Each vibration table carries two identical nameplates, so 40 a year. One goes on the end face of the moving aluminium plate, which is 50.8 mm high; its centre is at mid-height and 77 mm from the face's nearer end. The other goes on the flat steel front of the base, where there is ample room.

Both places have two 2.5 mm holes on a level line, 59 mm apart and centred on the label. They take grooved drive pins with 4.4 mm round heads, 6 mm long under the head; the holes are 7 mm deep.

The moving face shakes at right angles to the label. With 53 kN on 188 kg it reaches 53,000/188 = 280 m/s². Oil drips on the label and people wipe it off, so it must have no sharp corners or edges.

Two pins hold a label that is shaken straight off its face, so it should be light. In 1 mm aluminium 5052-H32 it weighs under 6 g, and 280 m/s² pulls with only 0.006 x 280 = 1.7 N on both pins together.

The shape is an oval of 68 x 38 mm. It leaves 6 mm above and below on the 50.8 mm face. Its ends are rounded to 11 mm, so there is no corner to catch a cloth or a sleeve.

The pin holes are 59 mm apart and 3 mm wide. That gives 0.25 mm all round a 2.5 mm pin for errors in drilling, and the 4.4 mm heads still cover them. At each tip 3 mm of metal remains outside the hole.

At 40 a year a stamping die would not pay. The labels are laser-cut from sheet, tumbled to take off the burrs, and painted black.

CAD program (OpenSCAD, mm):

```openscad
// Nameplate.

$fn = 96;

LABEL_W = 68;
LABEL_H = 38;
LABEL_T = 1;
LABEL_TIP_R = 11;
LABEL_PINS = 59;
LABEL_PIN_D = 2.5;

eps = 0.01;

tip = LABEL_W / 2 - LABEL_TIP_R;
rise = LABEL_H / 2 - LABEL_TIP_R;
drop = (tip * tip - rise * rise) / (2 * rise);  // an oval of four arcs

module oval() {
    offset(r = LABEL_TIP_R, $fn = 360)
        intersection() {
            translate([0, -drop]) circle(drop + rise, $fn = 360);
            translate([0, drop]) circle(drop + rise, $fn = 360);
        }
}

module label() {
    difference() {
        linear_extrude(LABEL_T) oval();
        for (x = [-LABEL_PINS / 2, LABEL_PINS / 2])
            translate([x, 0, -eps])
                cylinder(r = LABEL_PIN_D / 2 + 0.25, h = LABEL_T + 2 * eps);
    }
}

label();
```
